This part joins an engine's exhaust riser to the silencer on the roof above it. We need 12 a year.

The datum is the centre of the exhaust's hole at the underside of the roof, a flat steel plate 6 mm thick. The roof has a 96 mm hole there and two 13.5 mm holes, 82 mm to either side. Above it sits the silencer's own flange, 14 mm thick, with M12 threads over those holes.

The riser is stainless tube, 88.9 mm outside with a 2 mm wall. It comes up from below at 29.4° from vertical, cut to lie flat against your part, with its mouth centred straight below the datum. Seen from above, it leans away about 50° from the line of the bolts. The bolts go in from below.

Assume gas at 600 °C. A bellows lower down takes the engine's movement, leaving a few kilograms to hang here. The joint is set on exhaust paste.

The flange is stainless 304, like the tube, so the weld joins equal metals and the hot joint doesn't scale. It is laser-cut from 8 mm plate.

Two bolts call for an oval: a round middle of 62 mm radius running out to ends of 20 mm radius around the bolts, 204 mm long in all. The middle overlaps the roof's 96 mm hole by 14 mm all round, which is the land for the paste.

The bore is 84.9 mm, the tube's own inner width. Cut at a slant, the tube's mouth becomes a longer oval, so its wall lands on solid plate all the way round and can be welded there.

The bolt holes are 13.5 mm. Flange and roof together are 14 mm thick, so an M12 × 25 bolt still has 11 mm in the silencer's thread. The leaning tube stays about 20 mm clear of the bolt heads.

CAD program (CadQuery, mm):

```python
"""Exhaust flange. Z runs up from its lower face, which lies 8 mm below the datum at the roof's underside; the bolts lie along X."""

from math import sqrt
import cadquery as cq

SIDES = (1, -1)
CLEAR = {4: 4.5, 6: 6.6, 8: 9, 10: 11, 12: 13.5, 16: 17.5, 20: 21, 22: 24, 24: 26}
EXHAUST_D = 88.9
EXHAUST_WALL = 2
EXHAUST_BOLT = 82
EXHAUST_FLANGE_T = 8

t = EXHAUST_FLANGE_T
bore = EXHAUST_D - 2 * EXHAUST_WALL
hole = CLEAR[12]
body_r = 62
ear_r = 20

# The straight sides touch the body and ear circles where their common normal (c, s) points
c = (body_r - ear_r) / EXHAUST_BOLT
s = sqrt(1 - c**2)
body_x, body_y = body_r * c, body_r * s
ear_x, ear_y = EXHAUST_BOLT + ear_r * c, ear_r * s
tip = EXHAUST_BOLT + ear_r

result = (
    cq.Workplane("XY")
    .moveTo(-body_x, body_y)
    .threePointArc((0, body_r), (body_x, body_y))
    .lineTo(ear_x, ear_y)
    .threePointArc((tip, 0), (ear_x, -ear_y))
    .lineTo(body_x, -body_y)
    .threePointArc((0, -body_r), (-body_x, -body_y))
    .lineTo(-ear_x, -ear_y)
    .threePointArc((-tip, 0), (-ear_x, ear_y))
    .close()
    .extrude(t)
    .faces(">Z")
    .workplane(origin=(0, 0, t))
    .hole(bore)
    .pushPoints([(side * EXHAUST_BOLT, 0) for side in SIDES])
    .hole(hole)
)
```
